A floor robot's gearbox ends in an upright shaft that drives a bevel gear in the steering turret below. Design that shaft with its gear. Heights are in mm above the floor. It is driven by a 12-tooth acetal pinion, module 0.5, profile shift +0.3, 14 mm away, whose teeth run from z 33.4 to 37.7. The case has a bore of 6.03 at its lower end, z 23.7, just clear of the bevel gear's hub, widening to 6.23 at z 33.3, where a thrust face of 8.4 diameter ends; the cover has one of about 6.1 from z 40.3 up to its ceiling at z 43.3. The bevel gear has a two-flat bore, 5.88 by 4.68 across the flats, from z 23.5 down to a web at z 19.2, and a 2.2 × 6.5 screw comes up through its 1.2 mm web. The shaft turns at 95 rpm with 31 N mm, and with 163 N mm in a jam of some 2 s. Yearly number: 200,000.

With the 14 mm centre distance, 44 teeth fit the pinion, and a shift of −0.3 answers its +0.3. Gear and shaft are one nylon moulding: nothing can slip between them, and nylon wears well against the acetal pinion.

The teeth are 3.6 mm wide. Shallow rings cored from both faces leave a 1.6 mm web, which keeps the thickness even. The journals run about 0.2 mm loose and taper by 0.6° for the mould; the case's bore tapers the same way, so the gap stays even. The upper one ends at z 42.5, clear of the ceiling, so its gate can't rub.

Below z 23.5 two flats 4.6 mm apart carry the torque. Taken as a 4.5 mm round bar at its thin end, this section sees 16 × 163/(π × 4.5³) = 9 MPa in a jam. A 1.75 mm pilot takes the screw, and a wider core from above hollows the rest.

The model, in CadQuery:

```python
"""Output gear."""

import math
import cadquery as cq

THIN = 1.2  # the bevel gear's web, which the shaft's end meets
FINE = 0.6  # degrees, on bosses and bores
SMALL_PILOT = 1.75
BEVEL_SEAT_Z = 18
BEVEL_HUB_Z = 23.5
MODULE, BACKLASH, SHIFT = 0.5, 0.1, 0.3
OUTPUT_TEETH = 44
CEILING_Z = 43.3
GEAR_Z = 33.4
GEAR_W = 3.6
JOURNAL_D = 6
JOURNAL_FLATS = 4.6
OUTPUT_TOP = CEILING_Z - 0.8  # the journal's end, with its gate, runs clear of the cover


def tan(degrees):
    return math.tan(math.radians(degrees))


def polar(r, degrees):
    return r * math.cos(math.radians(degrees)), r * math.sin(math.radians(degrees))


def turned(profile):
    """A profile of (r, z) revolved about the upright axis."""
    return cq.Workplane("XZ").polyline(profile).close().revolve(360, (0, 0, 0), (0, 1, 0))


def post(d, tip, root, taper=FINE, lead=0):
    """A boss or core pin, d across at its tip and growing toward its root, where a lead-in may flare it."""
    r, way = d / 2 + abs(root - tip) * tan(taper), math.copysign(1, tip - root)
    foot = [(r + lead, root), (r, root + way * lead)] if lead else [(r, root)]
    return turned([(0, root), *foot, (d / 2, tip), (0, tip)])


def bore(d, mouth, end, lead=0):
    """A plain hole or seat."""
    return post(d, end, mouth, 0, lead)


def double_d(d, flats, z0, z1):
    """A shaft with two flats, true to size at z0 and narrowing toward z1."""
    inset = abs(z1 - z0) * tan(FINE)
    y = flats / 2
    between_flats = (
        cq.Workplane("YZ")
        .polyline([(-y, z0), (y, z0), (y - inset, z1), (inset - y, z1)])
        .close()
        .extrude(d, both=True)
    )
    shaft = post(d - 2 * inset, z1, z0).rotate((0, 0, 0), (0, 0, 1), 90)
    return shaft.intersect(between_flats)


def flank(module, teeth, shift=0):
    """Root, start of the involute, its middle and its tip: (radius, half the tooth's angle)."""
    pitch = module * teeth / 2
    base, root, tip = pitch * math.cos(math.radians(20)), pitch - module * (1.25 - shift), pitch + module * (1 + shift)
    involute = lambda r: math.sqrt((r / base) ** 2 - 1) - math.acos(base / r)
    half = (module * (math.pi / 2 + 2 * shift * tan(20)) - BACKLASH / 2) / (2 * pitch) + involute(pitch)
    start = max(base, root + 0.1)
    points = [(r, math.degrees(half - involute(r))) for r in (start, (2 * start + tip) / 3, tip)]
    return [(root, math.degrees(half - involute(max(base, root)))), *points]


def spur(teeth, z0, z1, shift=0):
    """Involute teeth, one of them on +x."""
    root, start, middle, tip = flank(MODULE, teeth, shift)
    outline = cq.Workplane("XY", origin=(0, 0, z0))
    for k in range(teeth):
        at = lambda point, side: polar(point[0], 360 * k / teeth + side * point[1])
        outline = outline.lineTo(*at(root, -1)) if k else outline.moveTo(*at(root, -1))
        outline = (
            outline.lineTo(*at(start, -1))
            .threePointArc(at(middle, -1), at(tip, -1))
            .lineTo(*at(tip, 1))
            .threePointArc(at(middle, 1), at(start, 1))
            .lineTo(*at(root, 1))
        )
    return outline.close().extrude(z1 - z0)


def annulus(inner_r, outer_r, mouth, floor):
    """A coring between hub and rim."""
    return turned([(inner_r, mouth), (outer_r, mouth), (outer_r - 0.1, floor), (inner_r + 0.1, floor)])


BEVEL_WEB_Z = BEVEL_SEAT_Z + THIN
OUTPUT_CORE_Z = BEVEL_WEB_Z + 7


def make_output_gear():
    top = GEAR_Z + GEAR_W
    return (
        spur(OUTPUT_TEETH, GEAR_Z, top, -SHIFT)
        .cut(annulus(4.2, 8.6, top, top - 1))
        .cut(annulus(4.2, 8.6, GEAR_Z, GEAR_Z + 1))
        .union(post(JOURNAL_D - 0.15, OUTPUT_TOP, top))
        .union(post(JOURNAL_D - 0.2, BEVEL_HUB_Z, GEAR_Z))
        .union(double_d(JOURNAL_D - 0.2, JOURNAL_FLATS, BEVEL_HUB_Z, BEVEL_WEB_Z), clean=False)
        .cut(post(2.6, OUTPUT_CORE_Z, CEILING_Z), clean=False)
        .cut(bore(SMALL_PILOT, BEVEL_WEB_Z, OUTPUT_CORE_Z, 0.3), clean=False)
    )


result = make_output_gear()
```
